Design the lug that hangs a rocking front axle under the chassis of a 560 kg site robot. Two lugs share a 16 mm steel pin, one at each end, and each takes 30 mm of the pin's length. Measured from the pin's axis, the chassis underside is 18 mm above. It is an 8 mm plate with M8 threads 27 mm to either side of the pin. The axle's top face is 16 mm below and rocks 2° each way. Allow 1,400 N downward on each lug, and double that over bumps, in wet plaster dust. We need 300 a year.

The pin's 30 mm grip and the 18 mm up to the chassis suggest a plain block. Bright 30 mm square bar, sawn 80 mm long, needs no milling on its faces: only drilling, and reaming for the pin. It is S235, zinc plated against the wet dust.

The pin hole sits off centre, 18 mm from the top and 12 mm from the bottom. The robot's weight presses the upper side onto the pin, where 10 mm of steel remains; the 4 mm below is loaded only when the robot is lifted. Even 2,800 N gives just 2,800 / (16 × 30) = 6 N/mm² in the hole.

The bottom clears the axle by 4 mm, and by 2.6 mm at the lug's ends when it rocks 2°. Screw heads would use up that gap, so they sit in counterbores 15 mm wide and 9 mm deep.

The part in CadQuery (millimetres):

```python
"""Pivot lug."""

import cadquery as cq

CHASSIS_Z = 304
PIVOT_Z = 286
PIVOT_D = 16
PIVOT_HALF = 40
LUG_W = 30
PIVOT_SCREW = (25, 27)
CLEAR = {3: 3.4, 4: 4.5, 5: 5.5, 6: 6.6, 8: 9, 10: 11, 12: 13.5}

holes = [(0, -PIVOT_SCREW[1]), (0, PIVOT_SCREW[1])]
lug = (
    cq.Workplane("XY", origin=(0, 0, -12))
    .box(LUG_W, 2 * PIVOT_HALF, CHASSIS_Z - PIVOT_Z + 12, centered=(True, True, False))
    .faces(">X")
    .workplane(origin=(0, 0, 0))
    .hole(PIVOT_D)
    .faces("<Z")
    .workplane(origin=(0, 0, 0))
    .pushPoints(holes)
    .cboreHole(CLEAR[8], 15, 9)
)

result = lug
```
